A drone's landing leg must be held firmly under its belly, yet come off for repair. Datum: where the leg's axis meets the flat belly. The leg leans 14.3 degrees from upright.

Belly: 5.5 mm thick, four 4.5 mm upright holes on an 18 mm square, one side of it along the lean; M4 x 12 screws come from inside.

Leg: carbon tube, 20 mm outside, backed by a metal insert whose 1.5 mm lip covers its upper end. A 4.2 mm cross hole runs square to the lean, 7.5 mm below the tube's end and 3 mm off its axis on the inner side. A thicker sleeve starts 51 mm down the leg.

A hard landing puts 244 N upward on the foot, 526 mm down the leg: 32 N m at the belly. The skid must not turn. Salt spray. 200 a year.

The angled seat, the bore and the threads must agree, so it is milled from 6061-T6 and anodised. The body is 30 mm square and 50 mm long, which stops 1 mm short of the sleeve.

The 20.05 mm bore is 33 mm deep and leaves 5 mm walls. At its mouth the landing moment is about 29 N m. Taken as a couple over 22 mm, that is 1.3 kN on the tube, which its insert backs. Above the bore there is metal for four M4 threads, 8 mm deep; the screws reach 6.5 mm into them.

A 1.5 mm slit, sawn from the outer side with a 100 mm blade, opens the bore about 28 mm up from its mouth. An ear, 20 mm wide, carries an M4 clamp screw 22 mm from the axis, where fingers reach it. A 63 mm blade centred 36 mm from the bore's axis would open the bore as far, but its centre would end 8 mm from the ear's tip, which leaves no room for collars round its usual 16 mm bore. The 100 mm blade's centre ends 50 mm from the axis and 2 mm below the mouth. That is 22 mm from the ear's tip, so collars 40 mm across clear it by 2 mm.

Clamping alone might let the skid turn. An M4 cross screw, 26 mm down the leg's axis and 3 mm off centre, prevents that, and its offset lets the leg in one way only.

CAD program (CadQuery, mm):

```python
"""Leg socket. Z runs up the leg to the belly; the ear points outward."""

import math
import cadquery as cq

RIM_Z = 602
FRAME_DEPTH = 74
BELLY_Z = RIM_Z - FRAME_DEPTH
LEG_TOP_X, TRACK, SKID_Y = 128, 500, 45
PAD_OD = 36
LEG_D = 20
LEG_OUT, LEG_DROP = TRACK / 2 - LEG_TOP_X, BELLY_Z - PAD_OD / 2
LEG_L = math.hypot(LEG_OUT, SKID_Y, LEG_DROP)
LEG_TILT = math.degrees(math.acos(LEG_DROP / LEG_L))
SOCKET_W, SOCKET_R, SOCKET_L, SOCKET_DEPTH, SOCKET_PITCH, SOCKET_THREAD = 30, 6, 50, 33, 18, 8
SOCKET_BORE, CROSS_HOLE, CROSS_BELOW = LEG_D + 0.05, 4.2, 7.5  # a cross screw, so far below the tube's end, keeps the skid from turning
CROSS_OFF = -3  # it lies off the middle, so that the leg goes in one way only
INSERT_LIP = 1.5
EAR_W, EAR_REACH, EAR_L, EAR_SCREW, EAR_R = 20, 28, 18, 22, 3.2
SLIT_W, SLIT_SAW, SLIT_X, SLIT_BELOW = 1.5, 100, 50, 2  # the saw's centre ends SLIT_X from the bore's axis and SLIT_BELOW its mouth, so that its collars clear the ear
LEAD_IN = 0.5  # chamfer of the bore's mouth
CLEAR = {3: 3.4, 4: 4.5, 5: 5.5}  # clearance holes
PITCH = {3: 0.5, 4: 0.7, 5: 0.8, 6: 1, 12: 1, 16: 1}


def post(height):
    """The socket's rounded square, up from its mouth."""
    return (
        cq.Workplane("XY", origin=(0, 0, -SOCKET_L))
        .rect(SOCKET_W, SOCKET_W)
        .extrude(height)
        .edges("|Z")
        .fillet(SOCKET_R)
    )


def bore(diameter, depth):
    """A hole up from the socket's mouth, with its chamfer."""
    radius = diameter / 2
    return (
        cq.Workplane("XZ", origin=(0, 0, -SOCKET_L))
        .polyline([(0, 0), (radius + LEAD_IN, 0), (radius, LEAD_IN), (radius, depth), (0, depth)])
        .close()
        .revolve(360, (0, 0), (0, 1))
    )


SOCKET_SEAT = cq.Plane(cq.Location((0, 0, 0), (0, 1, 0), LEG_TILT))
CLAMP_SCREW = cq.Workplane("XZ", origin=(EAR_SCREW, -EAR_W / 2, EAR_L / 2 - SOCKET_L))
TUBE_TOP = SOCKET_DEPTH - SOCKET_L - INSERT_LIP
CROSS_SCREW = cq.Workplane("XZ", origin=(CROSS_OFF, -SOCKET_W / 2, TUBE_TOP - CROSS_BELOW))

ear = cq.Workplane("XY", origin=(0, 0, -SOCKET_L)).box(EAR_REACH, EAR_W, EAR_L, centered=(False, True, False))
above_seat = cq.Workplane(SOCKET_SEAT).rect(4 * SOCKET_W, 4 * SOCKET_W).extrude(SOCKET_L)
slit = (
    cq.Workplane("XZ")
    .center(SLIT_X, -SOCKET_L - SLIT_BELOW)
    .circle(SLIT_SAW / 2)
    .extrude(SLIT_W / 2, both=True)
)

socket = (
    post(EAR_L)
    .union(ear)
    .edges("|Z")
    .filter(lambda edge: abs(abs(edge.Center().y) - EAR_W / 2) < 0.01 and edge.Center().x > 0)
    .fillet(EAR_R)
    .union(post(SOCKET_L + 10))
    .cut(above_seat)
    .cut(bore(SOCKET_BORE, SOCKET_DEPTH))
    .cut(slit)
    .copyWorkplane(CLAMP_SCREW)
    .cboreHole(4, CLEAR[4], EAR_W / 2, EAR_W)
    .copyWorkplane(CROSS_SCREW)
    .cboreHole(4, CROSS_HOLE, SOCKET_W / 2, SOCKET_W)
    # tapped holes, drilled three pitches deeper
    .copyWorkplane(cq.Workplane(SOCKET_SEAT))
    .rarray(SOCKET_PITCH, SOCKET_PITCH, 2, 2)
    .cboreHole(4 - PITCH[4], 4, SOCKET_THREAD, SOCKET_THREAD + 3 * PITCH[4])
)

result = socket
```
